This is the lower half of a belt-worn control unit, 50 a year, which meets drips and 1 m drops. From the middle of its tube end, at the underside, in mm (x along, z up), it carries a 150x70 lid at z 20.4, with feet down to z 15.4, a saddle that presses on the pump's ring, and, on pads down to z 18.8, M2 screws at (4.6, ±30.4), (145.4, ±30.4), (78.5, -30.4), (36.8, 8.3) and (61, 30.4); a belt clip below (42.5, ±6); a 20x35x5 chip from x 12, centred on y -2, with pins at z 5.5, two of them at x 24.5 and 28.5 reaching y -24.5, and eight reaching x 6; and their 35x7.2 plug, with a 3x1.2 rib on top at y 6. Next come a pump in a rubber ring, seat diameter 16.2, x 20 to 32, axis y 24, z 11; a 26x24 valve block at (64, -15.5), z 2.6, screwed on from below there and at (64, -23.5); a 50x61.5x8 cell at (115.5, -2); and a board at z 11.6, held at (86, ±29.3) and (144.8, ±19). A switch for a 13.7x8.5 cut-out enters side y -35 at x 40, z 13, and USB-C the far end, hanging down, at z 14.4.

Openings in three sides and many seats would need a mould with slides, which 50 a year can't carry. Powder-printed PA12 makes them all in one piece, with 1.6 mm walls.

The plug slides between two cheeks with 0.3 mm of play, and a groove takes its rib, so it enters one way only. The socket's roof ends at x 5.5. The chip's pins reach x 6, so the chip can drop in behind it. The chip rests on a raised frame, in a seat with 0.2 mm of play that is open at the pins.

A cradle holds the pump by its rubber ring, with a rib at each end. Low walls locate the cell.

The lid's and the board's screws go into brass inserts, since printed threads wear. Each boss is 6.4 mm across, which leaves 1.7 mm round the 3 mm hole. Three slim props carry the lid between its screws.

Louvres and sound holes are in the end that hangs down, away from drips. The plug's socket hangs mouth up, though: drips get in by the 0.3 mm round the plug, or by the whole 35.6x7.8 mm when it is out, and can run down to the board and the cell. The case can't keep them out alone, so two rubber covers are asked of the plug's designer. One is a hood on the tubes, 72x24 mm inside and 19 mm deep: past the plug's grip, which stands out 8.4 mm, it reaches 10.6 mm down over the case's end on all four sides. Its eight 1.5 mm holes fit tight round the 1.8 mm tubes, since drips run down those too, and it sits loose on the case, so that it comes away with the plug. The other is a cap for when the plug is out, 10 mm deep and 69x21 mm inside, so that it grips the 70x22 mm end. Neither cover exists yet. Both are needed before this is made, since without the hood drips get in even with the plug in place. Until the cap is on, an open socket must be kept from drips. Both covers have room: the nearest thing that stands out from the case, the switch's rim, begins at x 32.5.

CAD program (FreeCAD, mm):

```python
"""Case base."""

import FreeCAD as App
import Part
from FreeCAD import Vector

CASE_L, CASE_W, CASE_H, CASE_R, WALL = 150, 70, 22, 6, 1.6  # outside, the tube end stays plain for 11, under the plug's hood or the cap
RIM_Z = CASE_H - WALL
LIP_H = 1.6
LIP_T = 1.2
BOSS_D = 6.4
INSERT_D = 3
INSERT_HOLE_L = 5
M2_CLEAR, M2_SINK_D = 2.4, 4.5  # ISO 273 medium, and the head of ISO 10642
PUMP_SCREWS = [(36.8, 8.3), (61, 30.4)]  # with the one in the corner, they hold the lid down on the pump's damper
LID_SCREWS = [*[(x, y) for x in (4.6, CASE_L - 4.6) for y in (-30.4, 30.4)], (78.5, -30.4), *PUMP_SCREWS]
RIB_Y = 9.7
RIB_H = 5
RIB_ENDS = [(87.5, -RIB_Y), (84, RIB_Y)]  # where two ribs under the lid end
PROPS, PROP_D = [(37, -RIB_Y), *RIB_ENDS], 3.5  # the lid stands on them: beside the chip, and at the ribs' ends
CLIP_X = 33
CLIP_ROOT = 14
CLIP_SCREWS = [(CLIP_X + CLIP_ROOT - 4.5, y) for y in (-6, 6)]
LOUVRES, LOUVRE_H, LOUVRE_W, LOUVRE_Z = [3.5 * (k - 2.5) for k in range(6)], 5.5, 1.4, 5.8  # in the end that faces down, away from drips
SOUND_HOLES, SOUND_D, SOUND_Z = (15, 18.5, 22), 2, 16.5  # before the sounder, in the same end
STOP_X, STOP_Z, STOP_CUT = 40, 13, (13.7, 8.5)  # cut-out of a 15 x 10.5 rocker switch
USB_OPENING = (12.8, 7)  # passes the 12.35 x 6.5 moulding of a USB-C plug
CHIP_X, CHIP_Y, CHIP_PLAY = 12, -2, 0.2
CHIP_L, CHIP_W, CORE_T, COVER_T = 35, 20, 4, 0.5
FILL_X = 12.5
VENT_X = 16.5
PIN_IN = 3
OUTLET_PIN_L = 9
CHIP_PAD_H = 1.4
PIN_Z = WALL + CHIP_PAD_H + COVER_T + CORE_T / 2
PLUG_X = CHIP_X - CHIP_PLAY - LIP_T  # the nose stops on the chip's seat
PLUG_W = 35
PLUG_H = 7.2
PLUG_PLAY = 0.3
PLUG_KEY_Y, PLUG_KEY_W, PLUG_KEY_H = 8, 3, 1.2  # a rib on its top: it goes in one way only
SOCKET_ROOF_L = CHIP_X - (OUTLET_PIN_L - PIN_IN) - 0.5  # the pins drop in behind it
PUMP_X = 14
PUMP_Y = 24
PUMP_Z = 11
MOTOR_D = 13
MOTOR_L = 20
HEAD_L = 22
DAMPER_SEAT_D = 16.2
DAMPER_L = 12
DAMPER_X = 6
BLOCK_X, BLOCK_Y, BLOCK_Z = 64, -15.5, 2.6
BLOCK_L = 26
BLOCK_W = 24
BLOCK_SCREWS = [(0, -8), (0, 0)]  # both clear of the belt clip
CELL_X = 115.5
CELL_Y = -2
CELL_L = 61.5
CELL_W = 50
CELL_T = 8
BOARD_Z, BOARD_T = 11.6, 1.2
BOARD_SCREWS = [(86, -29.3), (86, 29.3), (144.8, -19), (144.8, 19)]
USB_AT = (144.8, 0)
EAST = Vector(1, 0, 0)
UP = Vector(0, 0, 1)


def block(x, y, z, length, width, height):
    """A box that stands on z, centred on x and y."""
    return Part.makeBox(length, width, height, Vector(x - length / 2, y - width / 2, z))


def rounded(box, radius, axis):
    """The box with its four edges along the axis rounded."""
    edges = [e for e in box.Edges if abs(e.tangentAt(e.FirstParameter).dot(axis)) > 0.99]
    return box.makeFillet(radius, edges)


def louvre(y):
    """An upright slot through the end wall."""
    r, a = LOUVRE_W / 2, (LOUVRE_H - LOUVRE_W) / 2
    low, high = LOUVRE_Z - a, LOUVRE_Z + a
    p1, p2 = Vector(CASE_L, y - r, low), Vector(CASE_L, y - r, high)
    p3, p4 = Vector(CASE_L, y + r, high), Vector(CASE_L, y + r, low)
    wire = Part.Wire([
        Part.LineSegment(p1, p2).toShape(),
        Part.Arc(p2, Vector(CASE_L, y, high + r), p3).toShape(),
        Part.LineSegment(p3, p4).toShape(),
        Part.Arc(p4, Vector(CASE_L, y, low - r), p1).toShape(),
    ])
    return Part.Face(wire).extrude(Vector(-WALL, 0, 0))


seat_x, pump_x = CHIP_X + CHIP_W / 2, PUMP_X + DAMPER_X + DAMPER_L / 2
socket_w, socket_h = PLUG_W + 2 * PLUG_PLAY, PLUG_H + 2 * PLUG_PLAY

base = rounded(block(CASE_L / 2, 0, 0, CASE_L, CASE_W, RIM_Z), CASE_R, UP)
base = base.makeFillet(2, [e for e in base.Edges if e.CenterOfMass.z < 0.01])
cavity = block(CASE_L / 2, 0, WALL, CASE_L - 2 * WALL, CASE_W - 2 * WALL, RIM_Z)
base = base.cut(rounded(cavity, CASE_R - WALL, UP))

adds, cuts = [], []
for spots, top in ((LID_SCREWS, RIM_Z - LIP_H), (BOARD_SCREWS, BOARD_Z)):
    for x, y in spots:
        adds.append(Part.makeCylinder(BOSS_D / 2, top - WALL, Vector(x, y, WALL)))
        cuts.append(Part.makeCylinder(INSERT_D / 2, INSERT_HOLE_L, Vector(x, y, top - INSERT_HOLE_L)))
for x, y in PROPS:
    adds.append(Part.makeCylinder(PROP_D / 2, RIM_Z - RIB_H - WALL, Vector(x, y, WALL)))

# the chip's pad
seat_l, seat_w = CHIP_W + 2 * (CHIP_PLAY + LIP_T), CHIP_L + 2 * (CHIP_PLAY + LIP_T)
pad = block(seat_x, CHIP_Y, WALL, seat_l, seat_w, CHIP_PAD_H)
pad = pad.cut(block(seat_x, CHIP_Y, WALL, CHIP_W - 4, CHIP_L - 4, CHIP_PAD_H))
adds += pad.Solids

# its seat, open at its pins
seat_z = WALL + CHIP_PAD_H
seat = block(seat_x, CHIP_Y, seat_z, seat_l, seat_w, CORE_T)
seat = seat.cut(block(seat_x, CHIP_Y, seat_z, CHIP_W + 2 * CHIP_PLAY, CHIP_L + 2 * CHIP_PLAY, CORE_T))
seat = seat.cut(block(CHIP_X, CHIP_Y, seat_z, 4, CHIP_L - 3, CORE_T))
seat = seat.cut(block(CHIP_X + (FILL_X + VENT_X) / 2, CHIP_Y - CHIP_L / 2, seat_z, VENT_X - FILL_X + 3, 4, CORE_T))
adds += seat.Solids

# the pump's cradle, with a rib at each end of the damper
cradle_h = PUMP_Z - WALL - 3.5
adds.append(block(pump_x, PUMP_Y + 0.8, WALL, DAMPER_L + 2 * LIP_T, DAMPER_SEAT_D + 2, cradle_h))
adds.append(block(PUMP_X + MOTOR_L + HEAD_L + 2.2, PUMP_Y, WALL, 3, 7, cradle_h))  # a buffer before its head
for radius, length in ((DAMPER_SEAT_D / 2, DAMPER_L), (MOTOR_D / 2 + 0.5, DAMPER_L + 4)):
    cuts.append(Part.makeCylinder(radius, length, Vector(pump_x - length / 2, PUMP_Y, PUMP_Z), EAST))

# the valve block's pad
adds.append(block(BLOCK_X, BLOCK_Y, WALL, BLOCK_L - 4, BLOCK_W - 1, BLOCK_Z - WALL))

# the cell's pocket
for side in (-1, 1):
    adds.append(block(CELL_X + side * (CELL_W + 1 + LIP_T) / 2, 0, WALL, LIP_T, CELL_L - 8, CELL_T - 3))
    adds.append(block(CELL_X + side * (CELL_W - 14) / 2, CELL_Y + CELL_L / 2 + 2 + LIP_T / 2, WALL, 10, LIP_T, CELL_T - 3))

for x, y in BLOCK_SCREWS:
    spot = Vector(BLOCK_X + x, BLOCK_Y + y, 0)
    cuts.append(Part.makeCylinder(M2_CLEAR / 2, BLOCK_Z, spot))
    cuts.append(Part.makeCone(M2_SINK_D / 2, M2_CLEAR / 2, (M2_SINK_D - M2_CLEAR) / 2, spot))
for x, y in CLIP_SCREWS:
    cuts.append(Part.makeCylinder(M2_CLEAR / 2, WALL, Vector(x, y, 0)))

# the plug's socket: two cheeks, and a roof at its mouth
socket_at = Vector(WALL, CHIP_Y - socket_w / 2 - LIP_T, WALL)
adds.append(Part.makeBox(PLUG_X - WALL, socket_w + 2 * LIP_T, socket_h, socket_at))
adds.append(Part.makeBox(SOCKET_ROOF_L - WALL, socket_w + 2 * LIP_T, socket_h + PLUG_KEY_H + LIP_T, socket_at))
cuts.append(block(PLUG_X / 2, CHIP_Y, PIN_Z - socket_h / 2, PLUG_X, socket_w, socket_h))
cuts.append(block(PLUG_X / 2, CHIP_Y + PLUG_KEY_Y, PIN_Z + socket_h / 2 - PLUG_KEY_H, PLUG_X, PLUG_KEY_W + 2 * PLUG_PLAY, 2 * PLUG_KEY_H))

cuts.append(block(STOP_X, -CASE_W / 2 + WALL / 2, STOP_Z - STOP_CUT[1] / 2, STOP_CUT[0], WALL, STOP_CUT[1]))

usb_z = BOARD_Z + BOARD_T + 1.6
usb = block(CASE_L - WALL / 2, USB_AT[1], usb_z - USB_OPENING[1] / 2, WALL, *USB_OPENING)
cuts.append(rounded(usb, 2.5, EAST))
for y in LOUVRES:
    cuts.append(louvre(y))
for y in SOUND_HOLES:
    cuts.append(Part.makeCylinder(SOUND_D / 2, WALL, Vector(CASE_L - WALL, y, SOUND_Z), EAST))

base = base.multiFuse(adds).removeSplitter()
result = base.cut(cuts).removeSplitter()
Part.show(result)
```
